This is the tilting half of a reading lamp's friction joint. It carries the shade's tube. The datum is the point where the pivot crosses the plane of the two tubes; angles are seen from the pivot's tip, anticlockwise from the fixed tube.
- It turns on a 6.92 post against a 0.5 friction washer, 20 across, centred on that plane.
- A 13.5 washer presses its outer side, 7.3 from the plane, with 300 N.
- The post's lug, 6.92 wide with 1.6 corner radii, reaches 7.6 from the axis and 3 past the plane, at 255 degrees. It must stop the shade's tube at 90 and 180 degrees.
- The tube is M10 × 1, with 6 engaged, and starts 13 from the pivot.
- A wire sleeve 4 across arrives through a window 4.2 wide, on a 6.4 radius from 10 to 110 degrees, and must reach the tube at every tilt.
- A hung bag puts 5 N m on the stop.
- In view; 2,000 a year.

Everything must fit in half a ball, so the wall thicknesses rule. I turn the piece from free-cutting brass, then mill its two flat sides and lacquer it; dies for casting would not pay at 2,000.

The ball is 20 across, with a 14 neck that ends 19 from the pivot and leaves 2 of wall round the M10 thread. The pivot hole is 7, which gives 0.08 of play on the post.

A recess 3.25 deep and 7.8 in radius lets the lug sweep a quarter turn, and its flanks are the stops. On the other side of the pivot a curved hollow, 4.2 wide and 4.5 deep, takes the sleeve. It overlaps the window from stop to stop and opens into a 9 mm throat behind the thread. Its floor has 1.5 corner radii, which keep about 0.8 of wall under the ball's surface. The outer side is cut flat at 7.3 for the pressure washer.

CAD program (OpenSCAD, mm):

```openscad
// Moving half. The origin is the brief's datum; x runs along the shade's tube and z away from the pivot's tip.
//
// Angles here start at the shade's tube and run clockwise as seen from the pivot's tip;
// only LUG_ANGLE and OPENING are counted as in the brief.

$fn = 96;

TUBE_D = 10;
TUBE_PITCH = 1;
BALL_D = 20;
NECK_D = 14;
NECK_L = 19;
BREAK = 0.4;
SHIM_T = 0.5;
SWING_R = BALL_D / 2 + 0.2;
NECK_TAP = 7.5;
THROAT_D = TUBE_D - TUBE_PITCH;  // the tap drill runs on into the hollow
THROAT_DEPTH = 12;
// hollow for the sleeved leads
WAY_R = 6.4;
WAY_W = 4.2;
WAY_DEPTH = 4.5;
WAY_CORNER = 1.5;
WAY_ARC = [10, 110];
PIVOT_HOLE = 7;
LUG_CORNER = 1.6;
LUG_ANGLE = 255;
RECESS_R = 7.8;
RECESS_DEPTH = 3.25;
OPENING = [90, 180];  // angle between the necks at the two stops
KEY_SEAT = 7.3;
EPS = 0.01;

function polar(radius, angle) = radius * [cos(angle), sin(angle)];

function arc(radius, start, end) =
    let (steps = ceil($fn * (end - start) / 360))
    [for (i = [0 : steps]) polar(radius, start + (end - start) * i / steps)];

module way_section() {
    hull() {
        translate([-WAY_W / 2, 0]) square([WAY_W, EPS]);
        for (side = [-1, 1])
            translate([side * (WAY_W / 2 - WAY_CORNER), WAY_CORNER - WAY_DEPTH])
                circle(r = WAY_CORNER);
    }
}

// The hollow's round corners leave wall under the ball's surface.
module way() {
    translate([0, 0, -SHIM_T / 2]) {
        rotate([0, 0, WAY_ARC[0]])
            rotate_extrude(angle = WAY_ARC[1] - WAY_ARC[0])
                translate([WAY_R, 0]) way_section();

        // round ends
        for (angle = WAY_ARC)
            rotate([0, 0, angle])
                translate([WAY_R, 0, 0])
                    rotate_extrude()
                        intersection() {
                            way_section();
                            translate([0, -2 * WAY_DEPTH]) square([WAY_W, 3 * WAY_DEPTH]);
                        }
    }
}

// What both halves share: half a ball on a whole neck, hollowed for the leads.
module knuckle_half() {
    ball_r = BALL_D / 2;
    neck_r = NECK_D / 2;
    throat_r = THROAT_D / 2;
    throat_end = NECK_L - THROAT_DEPTH;

    difference() {
        rotate([0, 90, 0])
            rotate_extrude()
                polygon(concat(
                    arc(ball_r, -90, acos(neck_r / ball_r)),
                    [
                        [neck_r, NECK_L - BREAK],
                        [neck_r - BREAK, NECK_L],
                        [TUBE_D / 2, NECK_L],
                        [TUBE_D / 2, NECK_L - NECK_TAP],
                        [throat_r, NECK_L - NECK_TAP],
                        [throat_r, throat_end],
                        [0, throat_end - throat_r / tan(140 / 2)]
                    ]
                ));

        // swing
        translate([0, 0, -SHIM_T / 2]) cylinder(r = SWING_R, h = BALL_D);

        way();
    }
}

// The quarter turn that the lug sweeps; its two flanks are the stops.
// They run out tangent to the pivot's hole, which rounds the corner between them.
module recess() {
    flank = PIVOT_HOLE / 2;
    corner_r = RECESS_R - LUG_CORNER;
    spread = asin((flank - LUG_CORNER) / corner_r);

    rotate([0, 0, OPENING[0] - LUG_ANGLE])
        translate([0, 0, -SHIM_T / 2 - RECESS_DEPTH])
            linear_extrude(height = RECESS_DEPTH + EPS)
                hull() {
                    polygon(concat(
                        [[-flank, 0], [0, -flank]],
                        arc(RECESS_R, -spread, 90 + spread)
                    ));
                    for (angle = [-spread, 90 + spread])
                        translate(polar(corner_r, angle)) circle(r = LUG_CORNER);
                }
}

module below_seat() {
    translate([-BALL_D, -BALL_D, -KEY_SEAT - BALL_D])
        cube([2 * BALL_D, 2 * BALL_D, BALL_D]);
}

module pivot() {
    translate([0, 0, -BALL_D]) cylinder(d = PIVOT_HOLE, h = BALL_D);
}

difference() {
    knuckle_half();
    below_seat();
    recess();
    pivot();
}
```
